The control radio of a small quadcopter uses a T-shaped dipole antenna, which the pilot fits before flight. It needs a holder behind the tail. Datum: top of the floor, midway between two tail posts; rearwards is positive, in mm.

- Posts: at ±10 sideways, 6 across near the floor. Another fitting sits on them from 5 above the floor up.
- The floor and a wear plate under it, both conducting, end at +5.3. The dipole must be at least 25 behind that edge, with its arms level and crosswise.
- Ground is 7.6 below the datum.
- Dipole: arms 2.6 across, hub 4 wide, lead 2 thick. It goes in and out without tools, and the lead must be able to be tied down.
- Tail-first landings will hit the holder. It must not snap, or break the antenna.
- 3,000 a year.

A holder that sticks out behind the tail will be hit, so it should bend. I mould it in TPU, which also lets the antenna snap in.

Two joined collars, 5 mm high with 6.05 bores, slide over the posts. The floor below and the fitting above trap them, so no screws are needed. From there a tongue, 9.5 mm wide, drops behind the floor's edge and runs back. It stays 0.3 mm above the ground. The dipole lies 38.5 mm behind the posts, which leaves 32 mm between it and the nearest plate.

The arms rest in a crosswise hole of 2.6 mm, open above through a slit of 1.6 mm. The slit widens at the top, so the arms can be pressed in, and the soft lips close over them. The hub lies in a fork 4.2 mm wide. The lead runs forward in a groove of 2.2 mm, and a notch across the tongue takes a cable tie. The notch is 2.3 mm deep, so the lead stands 0.4 mm proud of its floor, where the tie grips it. With a notch of only 1.2 mm the floor would lie 0.7 mm above the lead, and the tie couldn't hold it down. Under the tongue the strap, about 1 mm thick, lies in a matching recess 1 mm deep; without it the strap would reach 0.7 mm below the ground line. The groove's floor is high enough to leave 1 mm of TPU between lead and recess. The tie's head is wider than the notch, so it goes beside the tongue.

Between fork and collars the tongue thins to about 3 mm for a length of 14 mm, and that is where it flexes. The notch leaves 2.6 mm, but it is short and nearer the tip, so it bends less.

The part in FreeCAD (millimetres):

```python
"""Dipole holder. The ground is z = 0 and y runs rearwards; the brief's datum is at (0, 85.5, 7.65)."""

import math
import FreeCAD as App
import Part
from FreeCAD import Vector

BRACE_T = 3
BOTTOM_T = 3
BUTTON_H = 1.65  # the quadcopter stands on the heads of M3 button screws, this high
Z_BRACE = BUTTON_H
Z_BOTTOM = Z_BRACE + BRACE_T
Z_FLOOR = Z_BOTTOM + BOTTOM_T
REAR_POST = (10, 85.5)
COLLAR_OD = 9
COLLAR_ID = 6.05
HOLDER_H = 5
DIPOLE_SLIT, DIPOLE_HUB = 1.6, (4.2, 121.4)  # the dipole's arms snap in from above, and its hub lies in the fork
TONGUE_W, TONGUE_END, DIPOLE_Y, DIPOLE_Z, DIPOLE_HOLE, COAX_SLOT = 9.5, 127.5, 124, 3.3, 2.6, 2.2
TONGUE_SIDE = [(85.5, Z_FLOOR, 0), (91.3, Z_FLOOR, 0), (91.3, 0.3, 1), (TONGUE_END, 0.3, 2.5), (TONGUE_END, 6.2, 3), (114.5, 6.2, 0), (114.5, 7.2, 0.5),
               (111, 7.2, 0.5), (111, 3.4, 0), (97, 3.4, 2), (93.5, Z_FLOOR + HOLDER_H, 2), (85.5, Z_FLOOR + HOLDER_H, 0)]


def outline(corners):
    """A face through (y, z, radius) corners."""
    points = [Vector(0, y, z) for y, z, _ in corners]
    ends = []
    for k, (here, corner) in enumerate(zip(points, corners)):
        back, on = (points[k - 1] - here).normalize(), (points[(k + 1) % len(points)] - here).normalize()
        half, r = back.getAngle(on) / 2, corner[2]
        reach = r / math.tan(half)
        ends.append((here + back * reach, here + (back + on).normalize() * (r / math.sin(half) - r), here + on * reach, r))
    edges = []
    for (first, middle, last, r), following in zip(ends, ends[1:] + ends[:1]):
        if r:
            edges.append(Part.Arc(first, middle, last).toShape())
        edges.append(Part.LineSegment(last, following[0]).toShape())
    return Part.Face(Part.Wire(edges))


def pair(x, y):
    return [(x, y), (-x, y)]


tongue = outline(TONGUE_SIDE).extrude(Vector(TONGUE_W, 0, 0))
tongue.translate(Vector(-TONGUE_W / 2, 0, 0))

post_x, post_y = REAR_POST
r = COLLAR_OD / 2
slot = Part.Wire([
    Part.LineSegment(Vector(-post_x, post_y - r, Z_FLOOR), Vector(post_x, post_y - r, Z_FLOOR)).toShape(),
    Part.Arc(Vector(post_x, post_y - r, Z_FLOOR), Vector(post_x + r, post_y, Z_FLOOR), Vector(post_x, post_y + r, Z_FLOOR)).toShape(),
    Part.LineSegment(Vector(post_x, post_y + r, Z_FLOOR), Vector(-post_x, post_y + r, Z_FLOOR)).toShape(),
    Part.Arc(Vector(-post_x, post_y + r, Z_FLOOR), Vector(-post_x - r, post_y, Z_FLOOR), Vector(-post_x, post_y - r, Z_FLOOR)).toShape(),
])
collars = Part.Face(slot).extrude(Vector(0, 0, HOLDER_H))
for x, y in pair(*REAR_POST):
    collars = collars.cut(Part.makeCylinder(COLLAR_ID / 2, HOLDER_H + 2, Vector(x, y, Z_FLOOR - 1)))
holder = tongue.fuse(collars).removeSplitter()

holder = holder.cut(Part.makeCylinder(DIPOLE_HOLE / 2, 2 * TONGUE_W, Vector(-TONGUE_W, DIPOLE_Y, DIPOLE_Z), Vector(1, 0, 0)))
# groove for the dipole's lead
holder = holder.cut(Part.makeBox(COAX_SLOT, DIPOLE_Y + 1 - 96, 8, Vector(-COAX_SLOT / 2, 96, 2.3)))
holder = holder.cut(Part.makeBox(DIPOLE_HUB[0], TONGUE_END - DIPOLE_HUB[1], 8, Vector(-DIPOLE_HUB[0] / 2, DIPOLE_HUB[1], 0)))

slit = [(DIPOLE_SLIT / 2, 0), (DIPOLE_SLIT / 2, 1.8), (DIPOLE_SLIT / 2 + 0.7, 3.2)]
slit += [(-y, z) for y, z in slit[::-1]]
points = [Vector(-TONGUE_W, DIPOLE_Y + y, DIPOLE_Z + z) for y, z in slit]
holder = holder.cut(Part.Face(Part.makePolygon(points + points[:1])).extrude(Vector(2 * TONGUE_W, 0, 0)))

# notch for a cable tie; the lead stands 0.4 proud of it
holder = holder.cut(Part.makeBox(TONGUE_W, 2.6, 4, Vector(-TONGUE_W / 2, 117 - 2.6 / 2, 3.9)))
# recess that keeps the tie's strap off the ground
holder = holder.cut(Part.makeBox(TONGUE_W, 2.6, 1.3, Vector(-TONGUE_W / 2, 117 - 2.6 / 2, 0)))

result = holder.removeSplitter()
Part.show(result)
```
